Vibration could unscrew the bolt that closes a pulley block, and this clip keeps it from coming out; it is pulled out by hand, in gloves, each time the block is opened. The bolt's tip is 13 mm in diameter, with a 2 mm cross hole 5 mm from its end, and the nut's outer face lies 3 mm from the hole's axis on the other side. It carries no rope load, lives in rain and mud, and must not shake loose; 4,000 a year.

The clip must hold itself on yet come off without tools, so it is a spring wire hairpin. A straight leg of 1.6 mm wire passes through the 2 mm hole and stands about 10 mm out beyond the tip. Against the nut, 3 mm away, the wire leaves 2.2 mm. The wire's play in the hole adds 0.2 mm, and the bolt's thread has a pitch of 2.5 mm, so the bolt can still back off 2.4 mm, almost a full turn, before the clip meets the nut and stops it.

The other leg curves over the outside of the tip at its own radius, past the crown, so it has to spring open before the clip can leave. A 3 mm lip, bent away at the end, helps it ride back on. Shaped only to lie round the tip, this leg would stand 0.05 mm clear of it and press on nothing, so the clip could rattle and might shake loose. The loop is therefore bent 5° further, which brings the end of the curve in by about 1.8 mm while the clip is free, so that the leg grips the tip.

Between the legs a round loop, 7.4 mm inside, gives something to pull on and spreads the bending. The whole clip is 40 mm long.

Zinc plating protects it, and it is baked afterwards so that the hard wire does not turn brittle. It is loose once removed, and can be lost.

The model, in FreeCAD:

```python
"""Hairpin."""

from math import cos, radians, sin, sqrt

import FreeCAD as App
import Part
from FreeCAD import Vector

TIP_D = 13
CLIP_WIRE, CLIP_L, CLIP_LIP = 1.6, 40, 3
CLIP_MOUTH, CLIP_PRELOAD = 68, 5  # degrees: where the curved leg leaves the tip, and how much further the loop is bent


def polar(length, angle):
    return Vector(length * cos(radians(angle)), length * sin(radians(angle)), 0)


# The straight leg lies on x, in the bolt's cross hole; the other leg is laid out 0.05 mm clear of the tip, then bent in to grip it.
grip, loop, bend, y = (TIP_D + CLIP_WIRE) / 2 + 0.05, 2.8 * CLIP_WIRE, 3 * CLIP_WIRE, 5 * CLIP_WIRE
x = sqrt((grip + bend) ** 2 - y**2)
back = -x - sqrt((bend + loop) ** 2 - (y - loop) ** 2)
f, g, tip = loop / (loop + bend), grip / (grip + bend), CLIP_L + back - loop - CLIP_WIRE / 2


def bent(px, py):
    """A point of the curved leg in the free clip, turned about the loop's centre toward the straight leg."""
    c, s = cos(radians(CLIP_PRELOAD)), sin(radians(CLIP_PRELOAD))
    return Vector(back + c * (px - back) + s * (py - loop), loop + c * (py - loop) - s * (px - back), 0)


def tangent_arc(start, heading, end):
    """The arc from start to end that leaves along the unit vector heading, and its heading at the end."""
    chord = end - start
    along = Vector(chord).normalize()
    middle = start + (heading + along) * (chord.Length / (2 * (1 + heading.dot(along))))
    return Part.Arc(start, middle, end).toShape(), along * (2 * heading.dot(along)) - heading


mouth = polar(grip, CLIP_MOUTH)
flare = polar(grip + bend, CLIP_MOUTH) + polar(bend, CLIP_MOUTH + 180 + 60)
lip = flare + polar(CLIP_LIP, CLIP_MOUTH - 90 + 60)

point, heading = Vector(back, 0, 0), Vector(-1, 0, 0)
edges = [Part.LineSegment(Vector(tip, 0, 0), point).toShape()]
for end in (
    bent(back + f * (-x - back), loop + f * (y - loop)),
    bent(-g * x, g * y),
    bent(mouth.x, mouth.y),
    bent(flare.x, flare.y),
):
    arc, heading = tangent_arc(point, heading, end)
    edges.append(arc)
    point = end
edges.append(Part.LineSegment(point, bent(lip.x, lip.y)).toShape())
wire = Part.Wire(edges)

profile = Part.Wire(Part.makeCircle(CLIP_WIRE / 2, Vector(tip, 0, 0), Vector(-1, 0, 0)))
result = wire.makePipeShell([profile], True, False)
Part.show(result)
```
